Gratings also pass light of half the wavelength, so a monochromator needs a turning holder that puts either nothing, a 360 nm or a 600 nm long-pass filter in the beam, or shuts it off. Filters are discs 12.5 mm across and 2 mm thick. The holder hangs on a 5 mm motor shaft with a flat; the shaft comes from above and ends 12 mm over the beam's centre. The beam crosses the shaft's axis, narrowing from 20 mm wide at 76 mm behind it to a point 18 mm in front. A ceiling lies 30 mm above the beam, a baffle 16 mm below, and a slit plate 17.7 mm in front of the axis. 800 a year, run dry and dark.

Hexagon bar suits this without any milling. At 22.2 mm across flats each flat is 12.8 mm wide, just enough for a 12.5 mm disc glued on. I saw 36 mm lengths of 6061, drill them, and anodise them black.

Three 9 mm holes run right through at 120 degrees; the beam is 6.2 mm wide where it enters. One hole stays open and two get filters. Turned 30 degrees from a hole, the drum is the shutter: the beam has narrowed to about 1 mm at the front corner, where 3.3 mm of solid metal stands between two holes.

The shaft's bore is reamed to 5.02 mm from the top, and an M3 set screw bears on the flat. With its filters the drum sweeps 14.5 mm from the axis, inside the 17.7 mm available.

The sawn bar alone would pass no light and could not go on the shaft. The three 9 mm holes therefore run square to the flats, 26 mm below the top. The 5.02 mm bore is 23 mm deep from the top, so that the reamer runs out into these holes; the shaft ends 7.5 mm above them. The M3 thread runs from one flat into the bore, 7 mm below the top.

The part in OpenSCAD (millimetres):

```openscad
// Filter drum: a sawn hexagon bar with three holes for the beam and a bore for the shaft.
// The z axis is the shaft's axis; the beam's centre lies at z = 54.

$fn = 96;

flats = 22.225;
bottom = 44;
top = 80;
beam_z = 54;
beam_hole = 9;
bore = 5.02;
bore_depth = 23;
screw_z = 73;
screw = 3;

difference() {
    translate([0, 0, bottom])
        cylinder(h = top - bottom, r = flats / 2 / cos(30), $fn = 6);

    // Holes for the beam, right through and square to the flats
    for (angle = [0, 120, 240])
        translate([0, 0, beam_z])
            rotate([0, 0, angle])
                rotate([90, 0, 0])
                    cylinder(h = flats + 2, d = beam_hole, center = true);

    // Reamed bore for the shaft; it opens into the beam's holes
    translate([0, 0, top - bore_depth])
        cylinder(h = bore_depth + 1, d = bore);

    // M3 thread for the set screw, from one flat into the bore
    translate([0, 0, screw_z])
        rotate([90, 0, 0])
            cylinder(h = flats / 2 + 1, d = screw);
}
```
